The 20 f7 hard-chromed rod of a gate ram slides at up to 12.4 mm/s through a die-cast aluminium head, and needs a guide there. The head has a 27 mm bore, 15 mm deep, which ends at a 0.5 mm shoulder in front of the rod seal. With the rod right out, its guide carries about 1,000 N sideways. It runs in oil, with up to 4 MPa behind it. One ram takes one guide, so 4,000 are made a year.

Slow sliding under a fair side load, in oil, suits a plain phosphor bronze bush. The chromed rod would wear bare aluminium.

I use the whole 15 mm of the bore. Less the 0.4 mm leads at both ends, 1,000 / (20 × 14.2) is 3.5 MPa, which is modest for bronze at this speed.

The bush is pressed in from the pressure side, up to the shoulder. Oil passes through its play to the rod seal and so presses on both ends nearly alike; it is the press fit that holds the bush. Its outside is knurled to 27.06 mm for grip, and tapers to 26.76 mm at the end that enters first. Pressing closes the bore by about 0.02 mm, so I turn it to 20.04 mm. That leaves 0.04 to 0.06 mm of play on the f7 rod: enough for oil, and little tilt at the seal.

Bore and outside are turned in one chucking from bronze tube, which keeps the 3.5 mm wall even.

The part in CadQuery (millimetres):

```python
"""Rod bush."""

import cadquery as cq

ROD_D = 20
BUSH_D = 27
BUSH_L = 15


def half_section(outside, inside=None):
    """Half of a round piece, for a revolve about Z: its outline and its bore as (diameter, z), both with z rising."""
    inside = inside or [(0, outside[0][1]), (0, outside[-1][1])]
    return cq.Workplane("XZ").polyline([(d / 2, z) for d, z in [*outside, *inside[::-1]]]).close()


BUSH_OUTLINE = [(BUSH_D - 0.54, 0), (BUSH_D + 0.06, 0.3), (BUSH_D + 0.06, BUSH_L - 0.6), (BUSH_D - 0.24, BUSH_L)]      # knurled
BUSH_BORE = [(ROD_D + 0.84, 0), (ROD_D + 0.04, 0.4), (ROD_D + 0.04, BUSH_L - 0.4), (ROD_D + 0.84, BUSH_L)]             # pressing in closes it by 0.02

bush = half_section(BUSH_OUTLINE, BUSH_BORE).revolve(360, (0, 0, 0), (0, 1, 0))

result = bush
```
